- Fixed half of a sprung phone clamp. The phone's long edge stands on it, and a jaw presses down from above.
- Phones: 60 to 80 mm wide, up to 200 g.
- The jaw hangs on two upright wire legs, 2.5 mm thick and 43 apart, that slide 35 mm.
- A spring surrounds each leg: 5.6 mm outside, 58 long with the jaw shut. Its upper end pushes against this part 54 mm above the phone's seat. Below it sits a round nut, 5.5 mm across and 2.2 high, on the leg's end.
- Mounting: one 1/4-20 UNC screw from below, entering by 7.7 mm, on a flat deck 22 mm square. The thread must also serve on tripods and survive frequent changes.
- Worst load: 20 N from the phone's side, at the top of one leg's guide, 56 mm above the seat.
- 50 a year, used outdoors in the dry.

Springs and wire need long guides, so two tubes rise from a foot. Each runs from 7 mm below the phone's seat to 56.5 above it. That covers spring and nut, and leaves a 2.5 mm cap for the spring to push on. The bore is 6.1 mm for the spring and 2.9 through the cap for the wire.

The tubes are 8.8 mm outside. The knock gives 20 N × 56.5 mm = 1.13 N m at the root of one tube. Divided by its section modulus of 51 mm³, that is 22 MPa, about half of what sintered PA12 bears. A fin on the inner side of each tube stiffens it sideways.

The foot is 46 mm wide and thins from 7 mm to 2 at its tip, with a window in the middle. Plastic threads would wear, so a round socket of 14.5 mm takes a flanged brass insert, whose flange bears on the top against the screw's pull. The bores are open at both ends, so the loose powder can be poked and blown out after printing, whichever way the part lay. The tubes are printed lying flat: upright, the knock would pull their layers apart, and sintered PA12 is weakest that way.

The model, in OpenSCAD:

```openscad
// Clamp body. The origin lies between the tubes, on the foot's top face.

$fn = 96;
eps = 0.01;

TRIPOD_INSERT_D = 7.6;
TRIPOD_FLANGE_D = 8.6;
TRIPOD_FLANGE_T = 1;
POST_Y = 21.5;
POST_D = 8.8;
POST_TOP = 56.5;
POST_CAP = 2.5;
FIN_T = 3.8;
FIN_Y = 14;
FIN_R = 4;
FOOT_BACK = -3.7;
FOOT_OUT = 25.5;
FOOT_W = 46;
FOOT_T = 7;
FOOT_TIP = 2;
FOOT_R = 9.5;
FOOT_WINDOW = [7.5, 18];
FOOT_WINDOW_W = 29.5;
SOCKET_X = 3.5;
SOCKET_D = 14.5;
SOCKET_H = 9;
WIRE_D = 2.5;
SPRING_D = 5.6;

posts = [[0, -POST_Y], [0, POST_Y]];

// A rounded rectangle between two pairs of edges.
module window(a0, a1, b0, b1, radius) {
    translate([a0 + radius, b0 + radius])
        offset(r = radius)
            square([a1 - a0 - 2 * radius, b1 - b0 - 2 * radius]);
}

module foot_outline() {
    difference() {
        union() {
            hull() {
                translate([0, -FOOT_W / 2])
                    square([FOOT_OUT - FOOT_R, FOOT_W]);
                for (side = [-1, 1])
                    translate([FOOT_OUT - FOOT_R, side * (FOOT_W / 2 - FOOT_R)])
                        circle(r = FOOT_R);
            }
            square([-2 * FOOT_BACK, 2 * POST_Y], center = true);
        }
        window(FOOT_WINDOW[0], FOOT_WINDOW[1], -FOOT_WINDOW_W / 2, FOOT_WINDOW_W / 2, 2.5);
    }
}

module foot() {
    difference() {
        translate([0, 0, -FOOT_T])
            linear_extrude(FOOT_T)
                foot_outline();
        // the foot thins toward its tip
        rotate([90, 0, 0])
            linear_extrude(2 * FOOT_W, center = true)
                polygon([
                    [FOOT_WINDOW[0], -FOOT_T],
                    [FOOT_WINDOW[0], -FOOT_T - 1],
                    [FOOT_OUT + 1, -FOOT_T - 1],
                    [FOOT_OUT + 1, -FOOT_TIP],
                    [FOOT_OUT, -FOOT_TIP]
                ]);
    }
}

// One fin, rooted 1 mm deep in the foot, with a rounded inner corner.
module fin() {
    arc_z = 3 + FIN_R * tan(22.5);
    rotate([90, 0, 90])
        linear_extrude(FIN_T, center = true)
            polygon(concat(
                [[FIN_Y - 4, -1], [POST_Y, -1], [POST_Y, POST_TOP], [FIN_Y, POST_TOP]],
                [for (i = [0:12]) let (a = -45 * i / 12)
                    [FIN_Y - FIN_R + FIN_R * cos(a), arc_z + FIN_R * sin(a)]]
            ));
}

difference() {
    union() {
        foot();
        translate([SOCKET_X, 0, -SOCKET_H])
            cylinder(d = SOCKET_D, h = SOCKET_H);
        for (p = posts)
            translate([p[0], p[1], -FOOT_T])
                cylinder(d = POST_D, h = FOOT_T + POST_TOP);
        fin();
        mirror([0, 1, 0]) fin();
    }

    // tripod insert, with its flange sunk into the top face
    translate([SOCKET_X, 0, -SOCKET_H - eps])
        cylinder(r = TRIPOD_INSERT_D / 2 - 0.02, h = SOCKET_H + 2 * eps);
    translate([SOCKET_X, 0, -TRIPOD_FLANGE_T])
        cylinder(d = TRIPOD_FLANGE_D, h = TRIPOD_FLANGE_T + eps);

    // stepped bores for spring and wire
    for (p = posts)
        translate([p[0], p[1], -FOOT_T - eps]) {
            cylinder(r = SPRING_D / 2 + 0.25, h = FOOT_T + POST_TOP - POST_CAP + eps);
            cylinder(r = WIRE_D / 2 + 0.2, h = FOOT_T + POST_TOP + 2 * eps);
        }
}
```
